Two hand loops of steel tube work the lock of a sheet metal brake, and come off for the van. This part joins one leg of a loop to the locking bar. Sizes are in mm from the bar's top face.

- Locking bar: hollow aluminium, 44 high with walls of 3. A 16 hole runs through both walls, countersunk to 17.6 at the top.
- Under the bar lies the foot of a stop lever, 10 thick with a 16.5 hole. This part must hold it tight without crushing the bar.
- Loop: tube 25 × 2.5, whose end stands 10 above the bar. A 6 quick pin crosses it 17 above that end.
- Load: 205 N on a loop, square to its plane, 474 above the bar. A pull at one corner may put all of it on one plug.
- Rain and dust; 1,600 a year.

A loop pulled at one corner bends this plug with 205 × 0.474 = 97 N m at the bar's top face. On the 15.9 shank that is 97,000 / 395 = 246 MPa, more than S235 bears. So it is turned from tempered 42CrMo4, which needs no further heat treatment. A 0.8 radius eases the corner under the collar.

The shank runs through both walls of the bar, so they share the moment as a pair of forces. It is 53.8 long, 0.2 less than bar and lever foot together. The washer of an M10 bolt from below nips these two, then seats on the shank, and the hollow bar is not crushed.

The collar, 25 in diameter and 10 high, carries the tube's end. Above it a 19.7 spigot stands 55 into the 20 bore, with a 2 chamfer to find the tube. The cross hole is 6.8 for the 6 pin, so that the holes line up easily. Zinc plating keeps off rust.

CAD program (FreeCAD, mm):

```python
"""Upper plug. Its collar stands on the locking bar at z = 0. The shank bears in both walls, and keeps the bolt from crushing them."""

import FreeCAD as App
import Part
from FreeCAD import Vector
from math import radians, tan

tap_drill = {6: 5, 8: 6.8, 10: 8.5}
slip_play = 0.1
lock_h = 44
loop_d, loop_wall = 25, 2.5  # the loop's tube
upper_collar, spigot_length, spigot_play, spigot_lead = 10, 55, 0.3, 2
upper_spigot_d, upper_thread, upper_drilled = loop_d - 2 * loop_wall - spigot_play, 16.5, 20
lever_foot_t = 10
upper_shank_d, upper_shank_length = 16, lock_h + lever_foot_t - 0.2  # the washer nips lever and locking bar and seats on the shank
plug_pin_hole = 6.8
quick_pin_at = 17
shank_lead = 1
shank_root = 0.8
DOWN = Vector(0, 0, -1)
RIGHT = Vector(1, 0, 0)


def bore(place, out, d, depth, blind=False):
    """A hole that starts at its place and goes into the work; a blind one ends in the drill's point."""
    into = out * -1
    hole = Part.makeCylinder(d / 2, depth, place, into)
    if blind:
        point = Part.makeCone(d / 2, 0, d / 2 / tan(radians(59)), place + into * depth, into)
        hole = hole.fuse(point)
    return hole


def rims(part, r, z):
    """The round edges of radius r at height z."""
    return [e for e in part.Edges
            if isinstance(e.Curve, Part.Circle)
            and abs(e.Curve.Radius - r) < 1e-4
            and abs(e.Curve.Center.z - z) < 1e-4]


shank_r = (upper_shank_d - slip_play) / 2
spigot_r = upper_spigot_d / 2
top = upper_collar + spigot_length

shank = Part.makeCylinder(shank_r, upper_shank_length, Vector(0, 0, -upper_shank_length))
collar = Part.makeCylinder(loop_d / 2, upper_collar)
spigot = Part.makeCylinder(spigot_r, spigot_length, Vector(0, 0, upper_collar))
plug = shank.fuse(collar).fuse(spigot).removeSplitter()

plug = plug.makeFillet(shank_root, rims(plug, shank_r, 0))
plug = plug.makeChamfer(shank_lead, rims(plug, shank_r, -upper_shank_length))
plug = plug.makeChamfer(spigot_lead, rims(plug, spigot_r, top))

shank_end = Vector(0, 0, -upper_shank_length)
plug = plug.cut(bore(shank_end, DOWN, 10, upper_thread))  # M10
plug = plug.cut(bore(shank_end, DOWN, tap_drill[10], upper_drilled, blind=True))
plug = plug.cut(bore(Vector(loop_d / 2, 0, upper_collar + quick_pin_at), RIGHT, plug_pin_hole, loop_d))

result = plug
Part.show(result)
```
